Three of these, face to face, act as one pinion in a hand winch.

- The three share 9.2 mm between a shaft shoulder and a bush.
- Shaft seat: 19.8 mm diameter with two flats 16.3 mm apart. The pinion must slip on by hand.
- Mates at 83 mm centres with a 41-tooth gear: module 3.175, 20 degrees, profile shift -0.45, tip radius 68.5 mm, root radius 61 mm. The ratio must be 4.1 to 1.
- The gear is 6 mm wide and meets two of the three.
- From 4.4 mm past the shoulder outward, a pawl 5 mm thick catches the teeth and holds about 1.3 kN.
- Worst torque from the hand: 39 N m.
- Open to spray, greased.
- 150,000 a year.

The ratio fixes ten teeth. Unshifted, so few would be undercut at the root, so the profile is shifted by +0.9. The root radius of 13.75 mm and tip radius of 21.25 mm each leave 0.75 mm to the gear.

Each ply is 3 mm of C45, blanked with its teeth and bore. That leaves 0.2 mm of the space free, and the sheet stays thinner than the teeth are wide at the reference circle, which keeps the punch sound. Tips and roots are rounded for the same reason.

The bore is 20 mm with flats 16.5 mm apart, 0.2 mm over the seat. Only 3.75 mm of rim stands between bore and root. A press fit would leave hard steel there under constant tension. The flats also set the three plies in phase. They are copper brazed into one piece before hardening, so the ply beside the gear helps to carry the tooth load.

The model, in FreeCAD:

```python
"""Pinion ply."""

import FreeCAD as App
import Part
from FreeCAD import Vector
from math import acos, cos, degrees, pi, radians, sin, sqrt, tan


def polar(radius, angle):
    return Vector(radius * cos(radians(angle)), radius * sin(radians(angle)), 0)


module, pressure_angle, ply_t, tip_crown = 25.4 / 8, 20, 3, 0.25
pinion_teeth = 10
pinion_form = (pinion_teeth, 0.9, 13.75, 15, 21.25)
pinion_bore = 20
pinion_af = 16.5


def spline(points):
    curve = Part.BSplineCurve()
    curve.interpolate(points)
    return curve.toShape()


def toothed(teeth, shift, root, foot, tip):
    """An involute wheel for blanking, with round tips and roots and a tooth on +x."""
    pressure, pitch = radians(pressure_angle), 360 / teeth
    flank = []
    for step in range(5):
        radius = foot + (tip - tip_crown - foot) * step / 4
        roll = acos(module * teeth / 2 * cos(pressure) / radius)
        flank.append((radius, degrees((pi / 2 + 2 * shift * tan(pressure)) / teeth + tan(pressure) - pressure - tan(roll) + roll)))
    edges = []
    for angle in (pitch * k for k in range(teeth)):
        rise = [polar(radius, angle - half) for radius, half in flank]
        fall = [polar(radius, angle + half) for radius, half in reversed(flank)]
        edges += [
            spline(rise),
            Part.Arc(rise[-1], polar(tip, angle), fall[0]).toShape(),
            spline(fall),
            Part.Arc(fall[-1], polar(root, angle + pitch / 2), polar(foot, angle + pitch - flank[0][1])).toShape(),
        ]
    return Part.Face(Part.Wire(edges))


def double_d(d, af):
    x, y = sqrt(d**2 - af**2) / 2, af / 2
    a, b, c, e = Vector(x, -y, 0), Vector(x, y, 0), Vector(-x, y, 0), Vector(-x, -y, 0)
    return Part.Face(Part.Wire([
        Part.Arc(a, Vector(d / 2, 0, 0), b).toShape(),
        Part.LineSegment(b, c).toShape(),
        Part.Arc(c, Vector(-d / 2, 0, 0), e).toShape(),
        Part.LineSegment(e, a).toShape(),
    ]))


bore = double_d(pinion_bore, pinion_af).extrude(Vector(0, 0, ply_t))
ply = toothed(*pinion_form).extrude(Vector(0, 0, ply_t)).cut(bore)

result = ply
Part.show(result)
```
